- Job: joins two side plates at the top rear of a case, and carries the rear panel, the thin top sheet and the lid's hinge.
- Datum: x from the machine's middle, to the right seen from the front, y forward from the rear panel's inner face, heights down from the top sheet's underside.
- Side plates: inner faces 250 mm apart, drilled to suit.
- Rear panel: M3 at x 0 and ±120, 5 mm down.
- Top sheet: M3 at x ±120, y 18.
- Hinge block on the sheet: M4 at x ±24, y 12.5.
- Two cable mounts hang below: M3 at x 60 and −30, y 25.
- A 2.5 mm sponge cord runs under the sheet, along the panel and both side plates. It needs a space 2 mm wide and 1.7 mm deep.
- Side rails that carry the cord onward begin at y 30.5.
- A 10 N knock on the open lid twists the rail with 2.1 N·m.
- 100 a year, inside a dry case.

The knock on the lid decides this part. It tries to roll the rail about its length, with about 1.05 N·m at each end. Two M3 screws at each end, 11 and 25 mm from the panel, take it as a couple: 1.05 N·m / 14 mm = 75 N each.

That spacing also makes room for the others. The panel's screw holes are 8 mm deep and stop 1.5 mm short of the first end hole. The top sheet's screw at 18 mm passes midway between the two end holes, with 4 mm of metal on either side.

The rail is 10 mm high and 30 mm deep, so it ends 0.5 mm from the side rails and the cord is carried almost without a break. Rebates of 2 × 1.7 mm run along the panel edge and across both ends.

It is 6063-T6 flat bar, sawn, faced, milled for the rebates and tapped. The upright threads go right through, so chips fall out and the cable mounts can screw in from below.

The model, in FreeCAD:

```python
"""Hinge rail.

The origin is the middle of the face that takes the rear panel; y points up and z at the panel.
x runs to the left seen from the machine's front, against the brief's x: the cable mounts' holes lie at -60 and 30 here.
"""

import FreeCAD as App
import Part
from FreeCAD import Vector

SIDES = (-1, 1)
CASE_W = 258
SIDE_T = 4
INNER_W = CASE_W - 2 * SIDE_T
PANEL_T = 2
PANEL_SCREW_X = (-120, 0, 120)
REAR_Y = 256  # outside of the rear panel
RAIL, CROSS_DEPTH, CROSS_END = 10, 15, 11  # bar sections, and the end screws from the panel
RAIL_X = (INNER_W - RAIL) / 2
HINGE_RAIL_DEPTH, HINGE_RAIL_ENDS = 30, (CROSS_END, 25)  # two screws at each end take the lid's moment
PANEL_THREAD = 8
END_THREAD = 9
DECK_SCREW_Y = (55, 236)
REBATE_W = 2
REBATE_DEPTH = 1.7
HINGE_Y = 252
HINGE_R = 4.5
HINGE_BLOCK = 12
HINGE_BLOCK_X = 24
HINGE_BLOCK_BACK = HINGE_Y - HINGE_R
HINGE_BLOCK_Y = HINGE_BLOCK_BACK - HINGE_BLOCK / 2
TOP_TIES = [(x, 229, 90) for x in (60, -30)]  # cable mounts under the rail: x in the machine, distance from the case's front, and turn


def make_cross_rail(depth=CROSS_DEPTH, ends=(CROSS_END,)):
    rail = Part.makeBox(INNER_W, RAIL, depth, Vector(-INNER_W / 2, -RAIL / 2, -depth))
    # takes the sponge cord along the panel
    cuts = [Part.makeBox(INNER_W, 2 * REBATE_DEPTH, 2 * REBATE_W,
                         Vector(-INNER_W / 2, RAIL / 2 - REBATE_DEPTH, -REBATE_W))]
    for x in PANEL_SCREW_X:
        cuts.append(Part.makeCylinder(3 / 2, PANEL_THREAD, Vector(x, 0, 0), Vector(0, 0, -1)))
    for s in SIDES:
        for end in ends:
            cuts.append(Part.makeCylinder(3 / 2, END_THREAD, Vector(s * INNER_W / 2, 0, -end), Vector(-s, 0, 0)))
    return rail.cut(cuts)


HINGE_RAIL_TAPS = [(size, s * x, REAR_Y - PANEL_T - y) for size, x, y in ((4, HINGE_BLOCK_X, HINGE_BLOCK_Y), (3, RAIL_X, DECK_SCREW_Y[1])) for s in SIDES]
HINGE_RAIL_TAPS += [(3, -x, REAR_Y - PANEL_T - y) for x, y, _ in TOP_TIES]

rail = make_cross_rail(HINGE_RAIL_DEPTH, HINGE_RAIL_ENDS)
cuts = []
for s in SIDES:
    cuts.append(Part.makeBox(2 * REBATE_W, 2 * REBATE_DEPTH, HINGE_RAIL_DEPTH,
                             Vector(s * INNER_W / 2 - REBATE_W, RAIL / 2 - REBATE_DEPTH, -HINGE_RAIL_DEPTH)))
for size, x, back in HINGE_RAIL_TAPS:
    cuts.append(Part.makeCylinder(size / 2, 2 * RAIL, Vector(x, -RAIL, -back), Vector(0, 1, 0)))

result = rail.cut(cuts).removeSplitter()
Part.show(result)
```
